A robot's gripper has two facing jaws, each hung on links so that it stays parallel as it closes. This part is one jaw. Datum: its first pivot; y points to the tip, and the other jaw lies toward −x.

- Pivots at (0, 0) and (30, −24), on plain 8 mm pins.
- The links stand 40.6 mm apart; the part moves between them.
- The finished gripping surface is at x = −14 and includes a 3 mm rubber pad, glued on.
- It must centre and hold round shells of 110 mm, as well as flat objects.
- Load on the gripping surface: 810 N, from 27 kg resting on one jaw plus the other's squeeze on an object 250 mm wide. It may act anywhere up to the tip.
- The first pivot sees up to 3.8 kN.
- It gets knocked and scraped outdoors.
- 100 a year.

A round shell would roll on a flat face, so the gripping face has a vee in its middle, 76 mm long and 18 mm deep. A 110 mm shell touches its flanks 23.5 mm either side of the centre, well inside. The flats above and below the vee take flat objects.

The metal face stands at x = −11, which leaves 3 mm for the pad. The back follows the same line, so the finger is 15 mm thick up to its tip, 138 mm past the first pivot. It is 40 mm wide, to run between the links. With the full 810 N at the tip, the root of the 15 mm section, 108 mm away, sees about 87 N m, or 58 MPa.

The heel widens round both pivots. The pins run in plain 8 mm holes across the full width, at 3.8 kN / (8 × 40) = 12 MPa. Unbushed holes and hard knocks speak for 7075 over a softer alloy. The profile is milled from a block in two set-ups, with 9 mm radii in its corners.

The model, in CadQuery:

```python
"""Finger."""

import math
import cadquery as cq

PALM_T = 40
PIVOT_STEP = (30, -24)
FINGER_L, FINGER_T, FINGER_FACE, NOTCH_AT, NOTCH_HALF, NOTCH_DEEP, FINGER_PAD_T = 138, 15, -14, 72, 38, 18, 3
NOTCH_ANGLE = math.atan2(NOTCH_DEEP, NOTCH_HALF)

LINK_PIN_D = 8


def jaw_line(out):
    """The gripping face with its vee, moved outward by out."""
    shift = out * math.tan(NOTCH_ANGLE / 2)
    x = FINGER_FACE + out
    return [(x, 16), (x, NOTCH_AT - NOTCH_HALF - shift), (FINGER_FACE + NOTCH_DEEP + out / math.cos(NOTCH_ANGLE), NOTCH_AT), (x, NOTCH_AT + NOTCH_HALF + shift), (x, FINGER_L)]


face, back = jaw_line(FINGER_PAD_T), jaw_line(FINGER_PAD_T + FINGER_T)
heel = [(face[0][0], -6), (PIVOT_STEP[0] - 4, PIVOT_STEP[1] - 12), (PIVOT_STEP[0] + 12, PIVOT_STEP[1] - 9), (PIVOT_STEP[0] + 11, PIVOT_STEP[1] + 6)]

result = (
    cq.Workplane("XY")
    .polyline([*heel, *back[1:], *face[:0:-1]])
    .close()
    .extrude(PALM_T / 2, both=True)
    .edges("|Z")
    .filter(lambda e: e.Center().y < FINGER_L - 1)
    .fillet(9)
    .faces(">Z")
    .workplane(origin=(0, 0, PALM_T / 2))
    .pushPoints([(0, 0), PIVOT_STEP])
    .hole(LINK_PIN_D)
)
```
